Design the piece that carries wrist and motors from a robot's elbow. Every kilogram costs payload.

Datum: elbow axis at the robot's middle; x to the wrist, y along the axis, z up.

- Elbow reducer: face y −112, pilot 230, 16 M12 on 270.
- Elbow motor: face y 180, pilot 180, four M12 on 215; its shaft crosses to the reducer.
- Drive shafts along z −45, in 75 mm bearings at x −112 and 290.
- Wrist, on that line: face x 305, pilot 170, 20 M8 on 214, two 8 mm guide pins at y −63, z 42 and −132; 7,000 N m.
- First wrist motor: face x −177, z 104, pilot 110, four M8 on 130; slides 2 mm each way to tension its belt.
- Plate with two more motors: face x −190, six M8 at y ±78, z 21, −111, −173; two 8 mm dowels at y 78, z 1 and y −78, z −142.
- Belts, 25 mm wide, from the drive shafts: at x −140 up to the first wrist motor, at x −173 down to one of the plate's at z −194.
- Elbow buffers, on the link arm: 95 kN at radius 198, y −152; the lug that meets them points 14° above x.
- Harness clamps: (201, −38, 122), (−136, 100, 127).
- Earth screw: M6 at (0, 180, 112). Notch for the elbow's zeroing gauge: (190, −166, 47).

Hosed down; 400 a year.

Weight counts, so this is aluminium A356, hardened to T6. The piece is a closed hollow with a barrel across it, which a sand casting with cores gives at 400 a year without a costly die.

Toward the wrist it is a tube about 226 mm across with 13 mm walls. Some way behind the wrist's face the peak moment has grown to about 7,700 N m, which gives 18 MPa. The section is therefore chosen for stiffness. To the rear it grows narrower and taller, to hold the belts.

A bulkhead carries the rear bearing and parts the belts from the elbow. The first wrist motor's opening is 114 mm for its 110 mm pilot, which leaves the 2 mm each way. Two 40 mm windows let a fitter lay on the belts and try their tension. A 50 mm thick lug meets the elbow's buffers. Rubber caps close the windows and the 64 mm core opening.

The part in build123d (millimetres):

```python
"""Forearm."""

import functools
import math
from bisect import bisect
from collections import namedtuple
from itertools import accumulate
from build123d import *

Holes = namedtuple("Holes", "plane spots d depth kind", defaults=["drill"])  # kind: drill, ream, tap, or port (fine thread)
Seat = namedtuple("Seat", "plane d inner high spots lead", defaults=[((0, 0),), 0])  # a milled ring from inner to d, cleared so high; lead: the chamfer at its top
Bearing = namedtuple("Bearing", "name bore d wide grams")
Ring = namedtuple("Ring", "circle count thread")
Reducer = namedtuple("Reducer", "name ratio grams body bore carrier pack flange flange_from flange_to pilot length mouth centre pinion case_ring carrier_ring post_step grip output_seal case_seal motor", defaults=[None])  # seals: bores of its O-rings; motor: the one on its case
Motor = namedtuple("Motor", "name grams torque amps flange body long cap cap_long pilot circle thread shaft shaft_long stator rotor stack socket plug wire cable")  # plug: its thread; wire: mm2; cable: across (on A2, of each phase's)
Belt = namedtuple("Belt", "name cords pitch wide back cord_line deep floor flank")  # deep, floor and flank: of its pulleys' grooves


def ring(circle, count, start=0.0):
    """Places evenly spaced on a pitch circle."""
    return [polar(circle / 2, start + 360 * k / count) for k in range(count)]


def polar(radius, degrees):
    return radius * math.cos(math.radians(degrees)), radius * math.sin(math.radians(degrees))


def back(plane, offset=0.0):
    """The plane so far along, looking the other way."""
    return Plane(plane.offset(offset).origin, plane.x_dir, -plane.z_dir)


def case_spots(size):
    """A reducer's counterbored flange holes."""
    return ring(size.case_ring.circle, size.case_ring.count, 180 / size.case_ring.count)


def motor_spots(size):
    return ring(size.circle, 4, 45)


def pair(pitch):
    return [(-pitch / 2, 0), (pitch / 2, 0)]


def notch(gauge):
    """The cone that a zeroing cartridge's feeler finds in the next link."""
    return Holes(gauge.offset(-GAUGE_REACH), CENTRE, 6, 1)


CENTRE = [(0, 0)]
STOCK = 3  # on cast faces that are machined
BOND = 0.03  # G7: the ball bearings' outer rings are set in retaining compound
SEAT_LEAD = 2
DRAFT = 1.5
PITCH = {3: 0.5, 4: 0.7, 5: 0.8, 6: 1, 8: 1.25, 10: 1.5, 12: 1.75, 16: 2, 20: 2.5, 24: 3}  # ISO 261
LINK_LONG = 1050
FOREARM_DROP = 45
RANGE = dict(A1=(-185, 185), A2=(-142, 0), A3=(-120, 148), A4=(-350, 350), A5=(-125, 125), A6=(-350, 350))
ALONG_X, ALONG_Y = Plane.YZ, Plane((0, 0, 0), (1, 0, 0), (0, 1, 0))
ELBOW = Plane((0, 0, LINK_LONG), (1, 0, 0), (0, 1, 0))  # A3 in the link arm
SHAFTS = Plane((0, 0, -FOREARM_DROP), (0, 1, 0), (1, 0, 0))  # A4 in the forearm
GAUGE_REACH = 18
MAIN_MOTOR = Motor("AC servo motor 6.5 kW, 30 N m at stall, 3500 rpm, 400 V, with brake 65 N m, resolver, winding thermistor and oil-tight shaft seal", (6200, 10200, 7600, 2500, 320, 160), 30, 18, 192, 176, 210, 124, 45, 180, 215, 12, 32, 58, 160, 110, 110, 26, 23, 4, 13)
WRIST_MOTOR = Motor("AC servo motor 3 kW, 11 N m at stall, 4500 rpm, 400 V, with brake 24 N m, resolver, winding thermistor and slotted flange", (3300, 3100, 3100, 1100, 150, 90), 11, 8.5, 126, 126, 148, 96, 27, 110, 130, 8, 24, 50, 104, 70, 76, 42, 23, 1.5, 9)
ELBOW_GEAR = Reducer("cycloidal reducer size 380, ratio 221, 3720 N m, main bearings 7050 N m", 221, (18900, 11200, 2700, 800, 950, 490), 245, 222, 196, 108, 296, 65, 113, 230, 121, 62, 56, 45, Ring(270, 16, 12), Ring(156, 18, 12), 15, 35, 120, 0)
MOTOR_THREAD = 19
B6009 = Bearing("6009", 45, 75, 16, 245)
MOTOR_BELT = Belt("AT5", "steel", 5, 25, 1.5, 0.61, 1.1, 2.7, 25)  # ISO 17396
CLAMP_PITCH = 66
A3_LUG_ANGLE = sum(RANGE["A3"]) / 2
A3_GAUGE = back(Plane(ELBOW.location * Rot(0, 0, -A3_LUG_ANGLE) * Pos(196, 0, -184)))  # it faces the end of the forearm's stop lug
ARM_REAR, ARM_FRONT, ARM_WALL, BULKHEAD, FRONT_WALL = -190, 305, 13, (-122, -98), 276
ARM_ROWS = [(ARM_REAR, 94, -272, 182, 5), (-125, 96, -260, 176, 4.6), (-50, 102, -214, 146, 3.4), (40, 109, -174, 104, 2.6), (130, 113, -162, 75, 2.2), (210, 113, -158, 69, 2), (290, 112, -157, 67, 2)]
ARM_FLANGE = [(0, 278), (232, 278), (240, 286, 3), (240, ARM_FRONT + STOCK), (0, ARM_FRONT + STOCK)]
ELBOW_BARREL = [(0, -115), (298, -115), (300, -78, 10), (274, -60, 20), (271, 0), (264, 120), (256, 183), (0, 183)]
ELBOW_HOLLOW = [(0, -115), (224, -115), (222, 152, 14), (90, 152), (90, 174), (174, 174), (174, 183), (0, 183)]
A3_GEAR, A3_MOTOR = ALONG_Y.offset(-225), ALONG_Y.offset(180)
GUSSET, GUSSET_TILT, GUSSET_THICK = [(40, 30), (292, 30), (292, 92), (135, 180), (40, 180)], 13, 24
GUSSET_PLANE = Plane(Pos(0, 0, -52) * Rot(0, GUSSET_TILT, 0))
A3_LUG, LUG_THICK = [(120, -50), (228, -50), (222, -166, 10), (176, -166, 8), (158, -110, 8), (120, -110)], 50
LUG_ROOT = [(120, -44), (224, -44, 8), (224, 42, 8), (120, 42)]  # it is wider up to the barrel's face
CORE_PORT, PORT_D, PORT_CAP = Plane((186, 116, -28), (1, 0, 0), (0, 1, 0)), 64, 84
ARM_CLAMP = Plane(Rot(0, 90 - A3_LUG_ANGLE, 0) * Pos(-70, -38, 225) * Rot(-45, 0, 22))  # on the stop lug; it aims the elbow's loop outward, which then twists more than it bends
A3_NOTCH = notch(Plane(Pos(-ELBOW.origin) * A3_GAUGE.location))
ARM_TIE = Plane((-136, 100, 127), (0, 0, 1), (0, 1, 0))
PLATE_THICK = 20
MOTOR_APART = 149.3
PLATE_UP = 82
PLATE_SCREWS, PLATE_PINS = [(s * 78, z) for s in (-1, 1) for z in (-66, 66, 128)], [(78, -46), (-78, 97)]
BELT_ROOM, BELT_MOUTH = (128, 390, 56), (128, 265, 30, (0, -62.5))  # wide, high, corner; the plate covers its mouth
A4_BELT_X, A5_BELT_X, BELT_TAKE_UP = -140, -173, 2  # the belts' middles; their motors slide so far each way
PLATE = back(SHAFTS, ARM_REAR)  # the motor plate's inner face; its y points down
A5_FACE = ARM_REAR - PLATE_THICK
A4_FACE, A4_WALL, A4_STEP = A5_FACE + A4_BELT_X - A5_BELT_X, 17, PLATE_UP - FOREARM_DROP  # the A4 motor stands on the casting itself, as near to its belt as the A5 motor
A4_MOTOR, A5_MOTOR = (Plane((x, 0, z - FOREARM_DROP), (0, 0, -1), (-1, 0, 0)) for x, z in ((A4_FACE, MOTOR_APART), (A5_FACE, -MOTOR_APART)))
MOTOR_OPENING = WRIST_MOTOR.pilot + 2 * BELT_TAKE_UP
BELT_WINDOWS, BELT_WINDOW, WINDOW_CAP = [back(Plane((-148, -97, motor.origin.Z), (1, 0, 0), (0, 1, 0))) for motor in (A4_MOTOR, A5_MOTOR)], 40, 46  # to lay each belt on and to try its tension
HOUSING_RING, HOUSING_PILOT, GUIDE_PINS = ring(214, 20, 9), 170, [polar(107, angle) for angle in (126, 234)]  # the pins take the wrist before its splines meet
ARM_CLAMPING = [Holes(SHAFTS.offset(ARM_FRONT + STOCK), [(-36, -48), (36, -48)], 10, 36), Holes(back(SHAFTS, BULKHEAD[0]), [(-36, 48), (36, 48)], 10, 30),
                Holes(ALONG_Y.offset(174), pair(120), 8, 26)]  # drains
ARM_SEATS = dict(
    reducer=[Seat(back(A3_GEAR, 113), 304, 212, 4), Seat(back(A3_GEAR, 123), ELBOW_GEAR.pilot, 202, 11, lead=SEAT_LEAD), *(Seat(p.offset(-44), BELT_WINDOW, 0, 45) for p in BELT_WINDOWS)],
    motor=[Seat(A3_MOTOR, 264, 162, 4), Seat(A3_MOTOR.offset(-5), MAIN_MOTOR.pilot, 152, 6, lead=SEAT_LEAD), Seat(CORE_PORT.offset(-24), PORT_D, 36, 25)],
    front=[Seat(SHAFTS.offset(ARM_FRONT), 248, 152, 4), Seat(SHAFTS.offset(300), HOUSING_PILOT, 142, 6, lead=SEAT_LEAD), Seat(SHAFTS.offset(282), B6009.d + BOND, 48, 18, lead=SEAT_LEAD)],
    rear=[Seat(back(SHAFTS, -103.5), B6009.d + BOND, 48, 19.5, lead=SEAT_LEAD)])
ARM_PINS = [Holes(PLATE, PLATE_PINS, 7.97, 15, "ream"), Holes(SHAFTS.offset(ARM_FRONT), GUIDE_PINS, 7.97, 14, "ream")]
ARM_EARTH = Holes(Plane((0, A3_MOTOR.origin.Y, 112), (1, 0, 0), (0, 1, 0)), CENTRE, 6, 11, "tap")
ARM_FIXINGS = [Holes(Plane(at, (1, 0, 0), (0, 1, 0)), CENTRE, 8, 12, "tap") for at in ((108, 84, -132), (0, A3_MOTOR.origin.Y, -112))]  # for the user's fittings
ARM_HOLES = [ARM_EARTH, *ARM_FIXINGS, Holes(back(A3_GEAR, 113), case_spots(ELBOW_GEAR), 12, 28, "tap"), Holes(A3_MOTOR, motor_spots(MAIN_MOTOR), 12, MOTOR_THREAD, "tap"), Holes(SHAFTS.offset(ARM_FRONT), HOUSING_RING, 8, 18, "tap"),
             Holes(PLATE, PLATE_SCREWS, 8, 18, "tap"), Holes(A4_MOTOR, motor_spots(WRIST_MOTOR), 8, 20, "tap"), Holes(ARM_CLAMP, pair(CLAMP_PITCH), 6, 14, "tap"), Holes(ARM_TIE, pair(CLAMP_PITCH), 6, 14, "tap"), A3_NOTCH]


def outline(points):
    """A face through corners (u, v) or (u, v, radius)."""
    with BuildSketch(mode=Mode.PRIVATE) as sketch:
        with BuildLine():
            Polyline([p[:2] for p in points], close=True)
        make_face()
        for u, v, radius in (p for p in points if len(p) == 3):
            fillet(sketch.vertices().sort_by_distance((u, v, 0))[0], radius)
    return sketch.face()


def turned(points, plane=Plane.XY, mode=Mode.ADD):
    """Revolves an outline of (diameter, place) or (diameter, place, radius) about the plane's z."""
    face = outline([(p[0] / 2, *p[1:]) for p in points])
    return revolve(plane.location * Plane.XZ.location * face, Axis(plane.origin, plane.z_dir), mode=mode)


def slab(points, start, end, plane=Plane.XY, mode=Mode.ADD, taper=0):
    """Extrudes an outline, or a face, from start to end along the plane's z."""
    face = points if isinstance(points, Face) else outline(points)
    return extrude(plane.offset(start).location * face, abs(end - start), dir=plane.z_dir * math.copysign(1, end - start), taper=taper, mode=mode)


def rod(d, start, end, plane=Plane.XY, spots=CENTRE, mode=Mode.ADD):
    with Locations(plane.offset((start + end) / 2)), Locations(*spots):
        Cylinder(d / 2, abs(end - start), mode=mode)


def bore(d, start, end, plane=Plane.XY, spots=CENTRE):
    rod(d, start, end, plane, spots, Mode.SUBTRACT)


def oblong(long, wide, radius=0, at=(0, 0)):
    """The corners of a rectangle."""
    return [(at[0] + i * long / 2, at[1] + j * wide / 2, radius)[:3 if radius else 2] for i, j in ((-1, -1), (1, -1), (1, 1), (-1, 1))]


def pitch_of(holes):
    return 1.5 if holes.kind == "port" else PITCH[holes.d]


def drill_size(holes):
    """The drill for these holes, and how deep its full diameter goes."""
    if holes.kind in ("tap", "port"):
        return round(holes.d - pitch_of(holes), 1), holes.depth + 2 * pitch_of(holes)
    return round(holes.d) - 0.25 if holes.kind == "ream" else holes.d, holes.depth


def point_of(d):
    """The length of a 118 degree drill's point."""
    return d / 2 / math.tan(math.radians(59))


def drill(*groups):
    for holes in groups:
        d, depth = drill_size(holes)
        step = [(holes.d, -holes.depth)] * (d < holes.d) + [(d, -holes.depth)] * (depth > holes.depth)
        with BuildPart(mode=Mode.PRIVATE) as tool:
            turned([(0, 1), (holes.d, 1), *step, (d, -depth), (0, -depth - point_of(d))])
        with Locations(holes.plane), Locations(*holes.spots):
            add(tool.part, mode=Mode.SUBTRACT)


def mill(*seats):
    for seat in seats:
        with BuildPart(mode=Mode.PRIVATE) as tool:
            mouth = [(seat.d + 2 * seat.lead, seat.high)] * bool(seat.lead)
            turned([(seat.inner, 0), (seat.d, 0), (seat.d, seat.high - seat.lead), *mouth, (seat.inner, seat.high)])
        with Locations(seat.plane), Locations(*seat.spots):
            add(tool.part, mode=Mode.SUBTRACT)


def every(seats):
    return [seat for side in seats.values() for seat in side]


def section(x, y0, y1, z0, z1, n, mid, strips):
    """A sculpted outline across X: y0 to y1 wide at height mid, z0 to z1 high; n is 2 for an ellipse and 6 for nearly square, above and below."""
    y, half, edges = (y0 + y1) / 2, (y1 - y0) / 2, []
    for high, power in zip((z1 - mid, z0 - mid), n):
        if abs(high) < 1e-6:
            edges.append(Edge.make_line((x, y1, mid), (x, y0, mid)))
            continue
        lean = math.tan(math.radians(DRAFT)) * abs(high)
        turns = [k * math.pi / 400 for k in range(401)]
        rise = [abs(math.sin(t)) ** (2 / power) if 0 < k < 400 else 0 for k, t in enumerate(turns)]
        fine = [Vector(x, y + (half - lean * r) * math.copysign(abs(math.cos(t)) ** (2 / power), math.cos(t)), mid + high * r) for t, r in zip(turns, rise)]
        run = [0, *accumulate((b - a).length for a, b in zip(fine, fine[1:]))]
        spots = [(bisect(run, s := run[-1] * k / 16) - 1, s) for k in range(1, 16)]
        points = [fine[0], *(fine[i] + (fine[i + 1] - fine[i]) * ((s - run[i]) / (run[i + 1] - run[i])) for i, s in spots), fine[-1]]
        ways = [Vector(0, -lean, way * high).normalized() * (run[-1] / 16) for way in (1, -1)]
        arch = Edge.make_spline(points, ways, parameters=list(range(17)), scale=False)
        edges += [arch.trim(k / strips, (k + 1) / strips) for k in range(strips)] if strips > 1 else [arch]
    return Wire(edges)


def between(rows, x):
    """The row at x, on curves that pass through the given rows and never overshoot them."""
    rates = [[(v - u) / (b[0] - a[0]) for u, v in zip(a, b)] for a, b in zip(rows, rows[1:])]
    slopes = [rates[0], *([2 * p * q / (p + q) if p * q > 0 else 0 for p, q in zip(a, b)] for a, b in zip(rates, rates[1:])), rates[-1]]
    k = min(max(bisect([r[0] for r in rows], x) - 1, 0), len(rows) - 2)
    h = rows[k + 1][0] - rows[k][0]
    t = min(max((x - rows[k][0]) / h, 0), 1)
    return [(1 + 2 * t) * (1 - t) ** 2 * a + t * (1 - t) ** 2 * h * p + t * t * (3 - 2 * t) * b + t * t * (t - 1) * h * q for a, b, p, q in zip(rows[k], rows[k + 1], slopes[k], slopes[k + 1])]


def sculpted(rows, at=Plane.XY, wall=0.0, span=None, count=14, strips=1):
    """A smooth solid along the plane's x through rows (x, y0, y1, z0, z1, (n above, n below), mid); with a wall, the room inside it. Each half is skinned in so many strips."""
    flat = [(*r[:5], *r[5], r[6]) for r in rows]
    start, end = span or (rows[0][0], rows[-1][0])
    wires = []
    for x in (start + (end - start) * k / (count - 1) for k in range(count)):
        r, ahead = between(flat, x), between(flat, x + 1)
        sides = [r[i] + wall * math.hypot(1, ahead[i] - r[i]) * (1 if i % 2 else -1) for i in range(1, 5)]
        wires.append(at.location * section(x, *sides, r[5:7], max(r[7], sides[2]), strips))
    return Solid.make_loft(wires)


SIDEWAYS = Plane((0, 0, 0), (1, 0, 0), (0, -1, 0))  # rows along x, wide in z, high in y


def arm_rows():
    return [(x, low, high, -half, half, (n, n), 0) for x, half, low, high, n in ARM_ROWS]


@functools.cache
def forearm_skin():
    with BuildPart() as skin:
        add(sculpted(arm_rows(), SIDEWAYS, strips=13))
        turned(ELBOW_BARREL, ALONG_Y)
        fillet(skin.edges(Select.NEW), 20)
        turned(ARM_FLANGE, SHAFTS)
        with BuildPart(mode=Mode.PRIVATE) as gusset:
            slab(GUSSET, -GUSSET_THICK, GUSSET_THICK)
            slab(oblong(700, GUSSET_THICK), 0, 200, ALONG_Y, Mode.INTERSECT, DRAFT)
        add(GUSSET_PLANE.location * gusset.part)
        slab(A3_LUG, -LUG_THICK / 2, LUG_THICK / 2, Plane(Rot(0, -A3_LUG_ANGLE, 0)))
        slab(LUG_ROOT, -109, -40, Plane(Rot(0, -A3_LUG_ANGLE, 0) * ALONG_Y.location))
        turned([(0, -30), (PORT_CAP + 18, -30), (PORT_CAP + 8, 0, 3), (0, 0)], CORE_PORT)
        for pad, deep, taper in ((ARM_CLAMP, 26, 4), (ARM_TIE, 76, DRAFT)):
            slab(oblong(96, 44, 10), -deep, 0, pad, taper=taper)
        turned([(0, -40), (26, -40), (22, 0, 2), (0, 0)], ARM_FIXINGS[0].plane)
        for window in BELT_WINDOWS:
            turned([(0, -16), (WINDOW_CAP + 8, -16), (WINDOW_CAP + 4, 0), (0, 0)], window)
        slab(oblong(240, 200, at=(0, A4_STEP + STOCK + 100)), ARM_REAR - 1, A4_FACE - STOCK, ALONG_X, Mode.SUBTRACT)
    return skin.part


@functools.cache
def forearm_room():
    with BuildPart() as room:
        add(sculpted(arm_rows(), SIDEWAYS, ARM_WALL, (BULKHEAD[1], FRONT_WALL)))
        bore(302, -120, -74, ALONG_Y)
        turned(ELBOW_HOLLOW, ALONG_Y)
        slab([(BULKHEAD[0], -88), (BULKHEAD[1], -70), (BULKHEAD[1], 85), (BULKHEAD[0], 125)], -100, 100, mode=Mode.SUBTRACT)
        slab(oblong(*BELT_ROOM), A4_FACE + A4_WALL, BULKHEAD[0], SHAFTS)
        slab(oblong(*BELT_MOUTH), ARM_REAR - STOCK, A5_BELT_X + MOTOR_BELT.wide, SHAFTS)
        rod(MOTOR_OPENING, -A4_WALL - 1, STOCK, A4_MOTOR)
        rod(B6009.d - 8, BULKHEAD[0] - 5, ARM_FRONT, SHAFTS)
        rod(HOUSING_PILOT - 2 * STOCK, 299, ARM_FRONT + STOCK, SHAFTS)
        rod(PORT_D - 2 * STOCK, -40, 0, CORE_PORT)
    return room.part


with BuildPart() as arm:
    add(forearm_skin())
    add(forearm_room(), mode=Mode.SUBTRACT)
    slab(oblong(240, 200, at=(0, A4_STEP + 100)), ARM_REAR - 1, A4_FACE, ALONG_X, Mode.SUBTRACT)
    mill(*every(ARM_SEATS))
    drill(*ARM_CLAMPING, *ARM_PINS, *ARM_HOLES)

result = arm.part
```
